An encoder rides on the end of a motor shaft with bearings of its own. Something must stop its case turning, yet let it follow the shaft.
- Fixed side: two bosses with M3 threads, 31.5 mm from the axis, at 0 and 180 degrees.
- Encoder side: two pads with M2.5 threads, 23 mm from the axis, at 90 and 270 degrees. Bosses and pads face each other across the coupling's own thickness.
- Room: radius 35 outside; the case's floor lies 1 mm behind.
- Load: only the drag of two small ball bearings, in both directions, without play.
- Movement: about 0.1 mm along the axis as the shaft warms, and slight tilt and runout at every turn, up to 3000 r/min.
- Oil-free, warm, closed space. 10,000 a year.

No play and endless small movements rule out pins in slots; a flat spring has nothing to wear. It is stamped from 0.3 mm stainless spring strip, 301, in one piece.

The shape is a ring of 27 mm mean radius and 2 mm width. Two ears point outwards to the fixed bosses and two inwards to the case, a quarter turn apart, so four quarter arcs link the two sides. For bending, the strip is (2 / 0.3)², about 44 times, stiffer in its plane than out of it. The case can therefore move along the axis and tilt with little force, while turning is resisted by the arcs in their stiff plane. Runout works in that stiff plane too: the arcs flex slightly, but push back with about 3 to 6 N for each 0.01 mm, which the ball bearings carry easily.

The ears are 6 mm wide and reach radius 34.5, inside the limit. Where they meet the ring, 1 mm fillets keep stress from gathering at the corners.

The model, in CadQuery:

```python
"""Encoder coupling. A flat spring ring, soft along the axis and in tilt, stiff about the axis and across it; two ears go to the fixed bosses, two to the case."""

import math
import cadquery as cq

M3_HOLE = 3.4
M2_5_HOLE = 2.7
COUPLING_SCREW_R = 31.5
COUPLING_R, COUPLING_W, COUPLING_T, COUPLING_EAR = 27, 2, 0.3, 6
POST_R = 23
LID_SCREW_ANGLES = (90, 270)

spring = (
    cq.Workplane("XY")
    .circle(COUPLING_R + COUPLING_W / 2)
    .circle(COUPLING_R - COUPLING_W / 2)
    .extrude(COUPLING_T)
)
for radius, angle, hole in ((COUPLING_SCREW_R, 0, M3_HOLE), (POST_R, LID_SCREW_ANGLES[0], M2_5_HOLE)):
    arms = (
        cq.Workplane("XY")
        .polarArray((COUPLING_R + radius) / 2, angle, 360, 2)
        .rect(abs(COUPLING_R - radius), COUPLING_EAR)
        .extrude(COUPLING_T)
    )
    centres = cq.Workplane("XY").polarArray(radius, angle, 360, 2)
    ends = centres.circle(COUPLING_EAR / 2).extrude(COUPLING_T)
    holes = (
        cq.Workplane("XY")
        .polarArray(radius, angle, 360, 2)
        .circle(hole / 2)
        .extrude(COUPLING_T)
    )
    spring = spring.union(arms).union(ends).cut(holes)

# the corners where the ears meet the ring
result = (
    spring.edges("|Z")
    .filter(
        lambda e: abs(abs(math.hypot(e.Center().x, e.Center().y) - COUPLING_R) - COUPLING_W / 2) < 0.001
        and min(abs(e.Center().x), abs(e.Center().y)) > 1
    )
    .fillet(1)
)
```
